The middle one of five slabs that make up a seabed station's float. Take the deck it stands on as z = 0 and the station's centre as x = y = 0. The neighbouring slabs' faces are at x = ±75. Two M12 tie rods cross all five at y = ±130, z = 120. A 24 mm lifting rod stands at y = -100 and turns through the slab's full height. Two 40 mm square rails lie over its ends, centred on y = ±300, with their undersides at z = 235; they hold the float down. A cross-beam passes above at z = 348, and the ends may reach y = ±320. This slab must lift at least 15 kg in seawater at 1,000 m. Two a year.

Ordinary foam collapses at 100 bar, so the block is syntactic foam rated for 1,000 m, at about 0.35 g/cm³. The slab is 150 mm wide, 600 long and 287 high. Less its cuts it holds about 25.3 litres and lifts 25.3 x (1.025 - 0.35) = 17 kg.

Both ends are cut back 21 mm from z = 235 upward. The rails bear on these steps and hold the slab down against its own lift, with 1 mm of play beside them. Between the rails the foam rises past them to use the height.

The tie rods get 14 mm holes, for easy threading through five slabs. The lifting rod's hole is 25 mm, which leaves 0.5 mm round it. At that depth a drill wanders, so it is drilled from both ends.

The block is sawn, routed and drilled, with 4 mm radii on its upright edges below the steps, and painted.

CAD program (FreeCAD, mm):

```python
"""Centre slab."""

import FreeCAD as App
import Part
from FreeCAD import Vector

SIDES = (-1, 1)
POST_Y = 300
RAIL = 40
DECK_Z = 395
RIM_Z = 670
DECK_TOP = DECK_Z + RAIL
LIFT_Y = -100
SLAB_T = 150
FLOAT_TOP = 722
SLAB_R = 4
SLAB_H, REBATE = FLOAT_TOP - DECK_TOP, RAIL / 2 + 1
TIE_Y = 130
TIE_Z = 120
TIE_HOLE = 14
ROD_HOLE = 25
centre = True

block = Part.makeBox(SLAB_T, 2 * POST_Y, SLAB_H, Vector(-SLAB_T / 2, -POST_Y, 0))
corners = [e for e in block.Edges if e.BoundBox.ZLength > SLAB_H / 2]
block = block.makeFillet(SLAB_R, corners)

cuts = []
for side in SIDES:
    cuts.append(Part.makeBox(SLAB_T, 2 * REBATE, SLAB_H,
                             Vector(-SLAB_T / 2, side * POST_Y - REBATE, RIM_Z - DECK_TOP)))
for side in SIDES:
    cuts.append(Part.makeCylinder(TIE_HOLE / 2, SLAB_T,
                                  Vector(-SLAB_T / 2, side * TIE_Y, TIE_Z), Vector(1, 0, 0)))
if centre:
    cuts.append(Part.makeCylinder(ROD_HOLE / 2, SLAB_H, Vector(0, LIFT_Y, 0)))

result = block.cut(cuts).removeSplitter()
Part.show(result)
```
